The rear shell of a drone's camera ball hangs the cameras in their gimbal. From the ball's centre, x along the tilt axis, y backward, z up, in mm: the ball has a radius of 53.5 and flat sides at x ±30. A motor is screwed to the side at x 30 by four M2 on a 12 circle, with a 6 mm hollow shaft. At x -30 a 17 mm axle enters, whose 12 mm bore brings in the cameras' lead, and below it, at z -22, a 3 mm stop pin sunk 4.5 deep. The front shell carries the cameras, which reach back to y 19 within x ±17, z -6 to 28, and to y 2 within x ±10.5, z -42.5 to -21.5. It must come off for service without disturbing the axis. A brass balance weight, 20 across and 15 long, belongs at y 32 to 47, z 5. The ball weighs 0.25 kg, and a hard landing loads it with 35 N. 120 a year, outdoors.

The ball is parted at y -14, ahead of the axis, so that the motor's screws and the axle's seat, with its 23 mm boss, all lie in this shell. The front then comes away with the cameras and the axis stays as it was.

The shell is sintered in PA12, since the bosses inside point two ways. The round wall is 1.5 mm and the flat sides, which carry the 35 N, are 2.5. The axle is bonded in a 17.1 bore, and the stop pin in a blind one.

Three screws go in from behind, through long 5 mm wells in 7 mm posts, so no head stands near the windows. The posts, at x 0, z 38 and x ±20, z -30, pass the cameras by 6 mm or more. Two tongues, 3 mm proud of the joint, locate the front shell along x. Its height is set by the screws, 2.2 mm in 2.5 holes, to 0.15 mm either way.

A pocket for the balance weight opens forward. Nylon behind it keeps the weight inside the ball if its glue fails.

The model, in build123d:

```python
"""Ball rear."""

import math
from functools import cache
from build123d import *

BOND = 0.1
DOWEL_D = 3
BALL_R = 53.5
BALL_HALF = 30
BALL_SPLIT = -14
WINDOWS = ((11, -47, 33, 30), (-32, -32, 25, 19))  # daylight and thermal: z, y, glass, lens barrel
WINDOW_RIMS = ((2.5, 0.5, 2.5), (4.7, 2.8, 8.5))  # how far each rim stands round its glass, its growth toward the ball, and the flare of the scoop ahead of it
ROTOR_CIRCLE = 12
HOLLOW_D = 6
AXLE_D = 17
BALL_SCREWS = ((0, 38), (20, -30), (-20, -30))
STOP_R = 22
STOP_PIN = (8, 4.5)
WEIGHT, WEIGHT_AT = (20, 15), (32, 5)  # brass, behind the cameras: it balances the ball about the tilt axis
CUT, KEEP = Mode.SUBTRACT, Mode.INTERSECT
BASE = (Align.CENTER, Align.CENTER, Align.MIN)
SIDES = (1, -1)  # left, right


def block(x, y, z, mode=Mode.ADD):
    """A box between two values on each axis."""
    with Locations((sum(x) / 2, sum(y) / 2, sum(z) / 2)):
        Box(*(abs(b - a) for a, b in (x, y, z)), mode=mode)


def post(a, b, d, mode=Mode.ADD):
    """A round boss, or with CUT a bore, from a to b."""
    axis = Vector(b) - Vector(a)
    with Locations(Plane(a, z_dir=axis)):
        Cylinder(d / 2, axis.length, align=BASE, mode=mode)


def aim(at, z, x=None):
    return Plane(at, x_dir=x, z_dir=z).location


def window_rim(r, growth, lip):
    with BuildPart() as p:
        Cone(r, r + growth, 22, align=BASE)
        fillet(p.edges().sort_by(Axis.Z)[0], lip)
    return p.part


@cache
def ball_shell():
    with BuildPart() as room:
        Sphere(BALL_R - 1.5, rotation=(0, 90, 0))
        Box(2 * BALL_HALF - 5, 120, 120, mode=KEEP)
        for (z, y, glass, barrel), (_, _, flare) in zip(WINDOWS, WINDOW_RIMS):  # the cameras' sockets
            post((0, y, z), (0, y + 10, z), glass + 6, CUT)
            with Locations(aim((0, y, z), (0, -1, 0))):
                Cone(glass / 2 + 3, glass / 2 + 3 + flare, 25, align=BASE, mode=CUT)
        post((-BALL_HALF, 0, 0), (-BALL_HALF + 5, 0, 0), AXLE_D + 6, CUT)
        post((-BALL_HALF, 0, -STOP_R), (-BALL_HALF + 6, 0, -STOP_R), DOWEL_D + 4, CUT)
        post((0, WEIGHT_AT[0] + 3, WEIGHT_AT[1]), (0, 60, WEIGHT_AT[1]), WEIGHT[0] + 2.6, CUT)
        for x, z in BALL_SCREWS:
            post((x, -60, z), (x, 60, z), 7, CUT)
    with BuildPart() as p:
        Sphere(BALL_R, rotation=(0, 90, 0))
        Box(2 * BALL_HALF, 120, 120, mode=KEEP)
        fillet([face.outer_wire().edges()[0] for face in p.faces().filter_by(GeomType.PLANE)], 3)
        for (z, y, glass, barrel), (rim, growth, _) in zip(WINDOWS, WINDOW_RIMS):
            add(aim((0, y - 1, z), (0, 1, 0)) * window_rim(glass / 2 + rim, growth, rim / 2))
        add(room, mode=CUT)
    return p.part


lip = math.sqrt((BALL_R - 1.7) ** 2 - (BALL_SPLIT - 3) ** 2)
with BuildPart() as p:
    add(ball_shell())
    split(bisect_by=Plane.XZ.offset(-BALL_SPLIT), keep=Keep.BOTTOM)
    for side in SIDES:  # two tongues locate the front shell along x
        block((side * (BALL_HALF - 2.65), side * (BALL_HALF - 4)), (BALL_SPLIT - 3, BALL_SPLIT + 2), (-lip + 12, lip - 12))
        block((side * (BALL_HALF - 2), side * (BALL_HALF - 4)), (BALL_SPLIT, BALL_SPLIT + 2), (-lip + 12, lip - 12))
    for x, z in BALL_SCREWS:
        post((x, BALL_SPLIT, z), (x, 60, z), 2.5, CUT)
        post((x, BALL_SPLIT + 1.5, z), (x, 60, z), 5, CUT)
    post((-BALL_HALF - 1, 0, 0), (0, 0, 0), AXLE_D + BOND, CUT)
    post((-BALL_HALF - 1, 0, -STOP_R), (STOP_PIN[1] - BALL_HALF, 0, -STOP_R), DOWEL_D + BOND, CUT)
    post((0, *WEIGHT_AT), (0, WEIGHT_AT[0] + WEIGHT[1], WEIGHT_AT[1]), WEIGHT[0] + 2 * BOND, CUT)
    with Locations(Plane.YZ.offset(BALL_HALF)):
        Cylinder(HOLLOW_D / 2, 8, mode=CUT)
        with PolarLocations(ROTOR_CIRCLE / 2, 4, 45):
            Cylinder(1.1, 8, mode=CUT)

result = p.part
```
